We need a hinged door for the bay that holds gas lines and source bottles, pivoted on its left as seen from outside. A system has two, which makes 40 a year.

Heights are from the floor, and x runs right from the centre line of the hinge post, in mm. Both posts are 40 wide, 714 apart, with their fronts 22 behind the door's face.

- Pivots: 6 mm shoulders on the sill (top at 110) and under the head bar (underside at 2110), at x = 12 and 9 behind the face. A 3 mm washer lies on the sill.
- Neighbouring leaves end at x = -3 and begin at x = 717.
- Snap-in latch: cut-out 22 x 116 at x = 668, height 1064. Its cam bears behind the right post.

The door opens 115° and needs an earth strap near the hinge. The bay is held at least 50 Pa below the clean room, and draws air in near the floor.

A door whose pivots lie inside its own edge must not strike the post behind it as it turns. That decides the flanges. The left, top and bottom ones, which share a rear corner, are 16 mm deep, so this corner is √(9² + 7²) = 11.4 mm from the pivot and swings to 20.4 mm behind the face, 1.6 mm clear of the post at 22. At 22 mm deep it would reach 24.8 and jam. Even 18 is too deep: the corner would reach 21.7, and the 0.27 mm that this leaves is less than the pivots' play of 0.15 mm and a usual 0.2 mm of error in folding together, so the door could still strike the post. The right flange can be 22 mm deep, and shuts on its post.

The leaf is 708 x 1994 mm, a pan of 1.5 mm DC01, laser-cut, folded and powder coated. It stands 3 mm clear of sill and head bar.

The pivot holes are 6.3 mm, drilled in the top and bottom flanges after bending. The leaf weighs about 17 kg, so its pivots take 17 x 9.81 x 345 / 1994 = 29 N sideways.

The earth stud's hole is 100 mm from the pivot, where the strap moves little. Air enters through 39 slots of 7 x 148 mm.

The model, in CadQuery:

```python
"""Gas door left."""

import cadquery as cq

SHEET, BEND_R = 1.5, 2.5  # panels; the least inside radius of a bend
RELIEF = BEND_R + SHEET + 0.5  # cut away where two bends meet
SKIN = 22  # from a panel's face to the frame
SEAM = 6  # between two leaves
SEAMS = (22, 536, 1050, 1613, 2168, 2882, 3596)  # between the leaves of the long side
SILL_TOP = 110
HEAD_Z = 2110
DOOR_DEEP, DOOR_GAP, PIVOT_IN = 16, 3, 9  # deeper flanges could strike the post as the door turns
LATCH_Z = 1064
LATCH_IN = 46
LATCH_CUT = (22, 116)
VENT_Z, VENT_H, VENT_SLOT, VENT_PITCH, VENT_MARGIN, VENT_WIDEST = 285, 148, 7, 14, 40, 546
EARTH_STUD = 5
STRAP_AT = 100


def folded(plane, a, b, deep_a, deep_b, length):
    """Bent sheet from a to b, its face on z = 0 and a flange folded back at each end."""
    r = BEND_R + SHEET
    return (
        plane.moveTo(a, -deep_a)
        .lineTo(a, -r)
        .tangentArcPoint((r, r))
        .lineTo(b - r, 0)
        .tangentArcPoint((r, -r))
        .lineTo(b, -deep_b)
        .lineTo(b - SHEET, -deep_b)
        .lineTo(b - SHEET, -r)
        .tangentArcPoint((-BEND_R, BEND_R))
        .lineTo(a + r, -SHEET)
        .tangentArcPoint((-BEND_R, -BEND_R))
        .lineTo(a + SHEET, -deep_a)
        .close()
        .extrude(length)
    )


def pan(w, z0, z1, left=SKIN, right=SKIN, bottom=SKIN, top=SKIN):
    """A panel, w wide about x = 0 and from z0 to z1 along y, its face on z = 0 and four flanges folded back."""
    across = cq.Workplane("XZ", origin=(0, z1 - RELIEF, 0))
    along = cq.Workplane("YZ", origin=(RELIEF - w / 2, 0, 0))
    body = folded(across, -w / 2, w / 2, left, right, z1 - z0 - 2 * RELIEF)
    body = body.union(folded(along, z0, z1, bottom, top, w - 2 * RELIEF))
    for z, deep in ((z0, bottom), (z1 - SHEET, top)):  # behind their bends these flanges lap the corners, and carry the pivots and the earth stud
        lap = cq.Workplane("XY").box(w, SHEET, deep - RELIEF, centered=(True, False, False))
        body = body.union(lap.translate((0, z, -deep)))
    return body


def air_inlet(w):
    count = int(min(w - 2 * VENT_MARGIN, VENT_WIDEST) // VENT_PITCH)
    return (
        cq.Workplane("XY", origin=(0, VENT_Z, 0))
        .rarray(VENT_PITCH, 1, count, 1)
        .rect(VENT_SLOT, VENT_H)
        .extrude(-SHEET)
    )


def latch_x(w):
    return w / 2 + SEAM / 2 - LATCH_IN


def door(w):
    """A door that is pivoted on its left; its right flange shuts on the post."""
    leaf = pan(w, SILL_TOP + DOOR_GAP, HEAD_Z - DOOR_GAP, DOOR_DEEP, SKIN, DOOR_DEEP, DOOR_DEEP)
    latch = cq.Workplane("XY").center(latch_x(w), LATCH_Z).rect(*LATCH_CUT).extrude(-SHEET)
    pivots = (
        cq.Workplane("XZ", origin=(0, HEAD_Z, 0))
        .center(PIVOT_IN - w / 2, -PIVOT_IN)
        .circle(6.3 / 2)
        .extrude(HEAD_Z - SILL_TOP)
    )
    # a flush stud for the earth strap
    stud = (
        cq.Workplane("XZ", origin=(0, SILL_TOP + SKIN, 0))
        .center(PIVOT_IN + STRAP_AT - w / 2, -PIVOT_IN)
        .circle(EARTH_STUD / 2)
        .extrude(SKIN)
    )
    return leaf.cut(air_inlet(w)).cut(latch).cut(pivots).cut(stud)


result = door(SEAMS[5] - SEAMS[4] - SEAM)
```
